- Joins an outer-rotor motor's magnet ring to its shaft. Depths run rearward from the joint's mounting face.
- Shaft: knurled seat of 3.512 mm from 20.8 to 23.8.
- Ball bearing behind the hub: front face at 24.4; the inner ring is 4.3 mm outside, the outer ring starts at 6 mm.
- Steel magnet ring: bore 38, outside 40, depth 22.7 to 29.4, bonded on.
- 22 magnets inside that ring, 4.2 mm wide, evenly spaced, front ends at 24.2. They pull at each other while the glue cures.
- Coil heads: radius 11.4 to 16.3, from 23.4 rearward. Stator: 35 mm outside, from 24.4.
- A fixed disc ends at 21.7; its hole is 8 mm.
- 0.22 N m peak, 3,492 rpm.
- 1,500 a year.

There is 1.7 mm between the fixed disc and the coil heads, and the hub's plate has to turn in it. I make the plate 1 mm thick, which leaves 0.3 mm in front and 0.4 mm behind.

6061 is light and non-magnetic, so it does not short the magnets it touches. The hub is turned with spigot and bore in one chucking, since their runout eats into the air gap.

The 37.96 mm spigot centres the magnet ring against a 40 mm rim. Its edge is slotted 22 times, 4.3 mm wide and 1.2 mm deep. The fingers left between the slots space the magnets while they are bonded, so no jig is needed.

In the middle, a 7 mm nose reaches into the disc's hole and lengthens the press fit to 3 mm. At the rear a 4.7 mm nose meets the bearing without touching its outer ring. The plate has six 6 mm windows.

CAD program (FreeCAD, mm):

```python
"""Rotor hub."""

import math

import FreeCAD as App
import Part
from FreeCAD import Vector

ROTOR_BEARING_INNER_LAND = 4.3  # F683-2RS
EDGE = 0.2
LEAD = 0.3
SLIP = 0.04
POLES = 22
STACK_AT = 24.4
MAGNET_SLOT = 4.3
FINGER_H = 1.2
MAGNET_AT = STACK_AT - EDGE
YOKE_D = 40
YOKE_BORE = 38
YOKE_AT = 22.7
HUB_NOSE_AT = 20.8
HUB_AT = 22
HUB_T = 1
HUB_BORE, HUB_NOSE_D, HUB_BOSS_D, HUB_RIM_BORE = 3.5, 7, 9, 35.6
ROTOR_NOSE_D = ROTOR_BEARING_INNER_LAND + 0.4
HUB_WINDOWS, HUB_WINDOW_D, HUB_WINDOW_R = 6, 6, 11.5


def chamfered(corners):
    """The points of an outline of (diameter, z) or (diameter, z, chamfer)."""
    points = []
    for k, (d, z, *size) in enumerate(corners):
        if not size:
            points.append((d, z))
            continue
        for other in (corners[k - 1], corners[(k + 1) % len(corners)]):
            share = size[0] / math.hypot((other[0] - d) / 2, other[1] - z)
            points.append((d + (other[0] - d) * share, z + (other[1] - z) * share))
    return points


def half_section(corners):
    """The face that is revolved into a round piece."""
    points = [Vector(d / 2, 0, z) for d, z in chamfered(corners)]
    return Part.Face(Part.makePolygon(points + points[:1]))


ROTOR_HUB = [(HUB_BORE, HUB_NOSE_AT, EDGE), (HUB_NOSE_D, HUB_NOSE_AT, EDGE), (HUB_NOSE_D, HUB_AT), (YOKE_D, HUB_AT, EDGE), (YOKE_D, YOKE_AT),
             (YOKE_BORE - SLIP, YOKE_AT), (YOKE_BORE - SLIP, MAGNET_AT + FINGER_H, LEAD), (HUB_RIM_BORE, MAGNET_AT + FINGER_H), (HUB_RIM_BORE, HUB_AT + HUB_T),
             (HUB_BOSS_D, HUB_AT + HUB_T), (HUB_BOSS_D, MAGNET_AT), (ROTOR_NOSE_D, MAGNET_AT), (ROTOR_NOSE_D, STACK_AT), (HUB_BORE, STACK_AT)]

hub = half_section(ROTOR_HUB).revolve(Vector(0, 0, 0), Vector(0, 0, 1), 360)

window = Part.makeCylinder(HUB_WINDOW_D / 2, HUB_T, Vector(HUB_WINDOW_R, 0, HUB_AT))
windows = [window.rotated(Vector(0, 0, 0), Vector(0, 0, 1), k * 360 / HUB_WINDOWS) for k in range(HUB_WINDOWS)]
hub = hub.cut(windows)

# the fingers that are left space the magnets
slot = Part.makeBox(MAGNET_SLOT, MAGNET_SLOT, FINGER_H, Vector((YOKE_BORE - MAGNET_SLOT) / 2, -MAGNET_SLOT / 2, MAGNET_AT))
slots = [slot.rotated(Vector(0, 0, 0), Vector(0, 0, 1), k * 360 / POLES) for k in range(POLES)]
hub = hub.cut(slots)

result = hub.removeSplitter()
Part.show(result)
```
